One coil sits on each of twelve stator teeth, 30 degrees apart, and needs 27 turns for 13 A, zero to peak, in a motor whose winding reaches about 130 °C; that makes 72,000 coils a year. Measured from the shaft's axis, the space for wire runs from 27.7 to 39.3 mm along the tooth; the insulated flanks lie 3.7 mm to each side of the tooth's centre line, the iron is 50.8 mm long, and half-round saddles at its ends rise 4.2 mm. A 2 mm winding needle must still pass between neighbouring coils when all are wound, and both wire ends must rise 15 mm behind the iron, where the coils are linked.

Copper fill and the needle's lane compete for the same slot. I take enamelled copper wire, 1.12 mm bare and 1.22 mm over its enamel: 9.2 A effective in 0.985 mm² is 9.3 A/mm², which relies on good heat flow into the iron.

The turns lie at 1.28 mm pitch in four layers of 9, 8, 7 and 3. Each layer nests in the grooves of the one below, so layers add only 1.11 mm. The upper ones stop short of the slot's mouth, and the lane between two coils stays about 2.16 mm wide.

The front end turns are plain half circles. All steps from turn to turn are at the rear, where upper layers rise a little to cross those below. The start climbs at the yoke, stepping 1.7 mm outward to pass the upper layers. The finish runs inward over the end turns to a radius of about 29 mm, so the two ends stay apart.

CAD program (FreeCAD, mm):

```python
"""Stator coil."""

import FreeCAD as App
import Part
from FreeCAD import Vector
from math import radians, sin, tan

STACK_L = 50.8
LINER_OVERHANG = 1
WIRE_D = 1.22
WIRE_PITCH, LAYER_TURNS = 1.28, (9, 8, 7, 3)  # the upper layers stop short of the slot's mouth, and leave a lane for the winder's needle
LAYER_PITCH = WIRE_PITCH * sin(radians(60))  # each layer lies in the grooves of the one below
COIL_OUTER_R, COIL_HALF_W, SADDLE_H = 38.65, 4.33, 0.5
CROSSOVER_RISES, CLIMB_RISES = (0, 1.2, 2.5, 2.8), (1, 1.7, 3.9)  # of each layer's rear turns, and of the turn that climbs to the next layer
LEAD_H, LEAD_BEND_R, LEAD_JOG, LEAD_RETURN_H = 15, 2.5, 1.7, 9.3
FINISH_AT, FINISH_RUN_H = (28.6, -3), 12  # the finish runs inward over the end turns, to where its link begins


def corner_arc(before, corner, after, radius):
    """Start, middle and end of the arc that rounds a corner."""
    back, ahead = (before - corner).normalize(), (after - corner).normalize()
    half_angle = back.getAngle(ahead) / 2
    reach = radius / tan(half_angle)
    middle = corner + (back + ahead).normalize() * (radius / sin(half_angle) - radius)
    return corner + back * reach, middle, corner + ahead * reach


def coil_path():
    """The wire from its start to its finish: end points and arcs (start, middle, end), joined by straight runs.

    The turns step sideways at the rear, where each layer rises a little to cross the one below.
    """
    legs = [
        (COIL_OUTER_R - WIRE_PITCH * (turns - 0.5 - row if layer % 2 else row), side * (COIL_HALF_W + layer * LAYER_PITCH), layer)
        for layer, turns in enumerate(LAYER_TURNS) for row in range(turns) for side in (1, -1)
    ]
    x, y, _ = legs[0]
    knee = LINER_OVERHANG + 1
    # The start steps out past the upper layers, and back in to keep its distance from the rear housing
    steps = [(0, LEAD_H), (0, LEAD_RETURN_H + LEAD_JOG), (LEAD_JOG, LEAD_RETURN_H), (LEAD_JOG, knee + LEAD_JOG), (0, knee), (0, -STACK_L)]
    lead = [Vector(x + out, y, STACK_L + height) for out, height in steps]
    path = [(lead[0],), *[corner_arc(*corners, LEAD_BEND_R) for corners in zip(lead, lead[1:], lead[2:])]]
    for k, (a, b) in enumerate(zip(legs, legs[1:])):
        rise = CROSSOVER_RISES[a[2]] if a[2] == b[2] else CLIMB_RISES[a[2]]
        z, outward = (STACK_L + SADDLE_H + rise, 1) if k % 2 else (-SADDLE_H, -1)
        start, end = Vector(a[0], a[1], z), Vector(b[0], b[1], z)
        path.append((start, (start + end) * 0.5 + Vector(0, 0, outward * (end - start).Length / 2), end))
    last, run = legs[-1][:2], STACK_L + FINISH_RUN_H
    tail = [Vector(*last, 0), Vector(*last, run), Vector(*FINISH_AT, run), Vector(*FINISH_AT, STACK_L + LEAD_H)]
    return [*path, *[corner_arc(*corners, LEAD_BEND_R) for corners in zip(tail, tail[1:], tail[2:])], (tail[-1],)]


path = coil_path()
edges = []
for before, arc in zip(path, path[1:]):
    edges.append(Part.LineSegment(before[-1], arc[0]).toShape())
    if len(arc) > 1:
        edges.append(Part.Arc(*arc).toShape())
profile = Part.Wire(Part.Circle(path[0][0], Vector(0, 0, 1), WIRE_D / 2).toShape())

result = Part.Wire(edges).makePipeShell([profile], True, False)
Part.show(result)
```
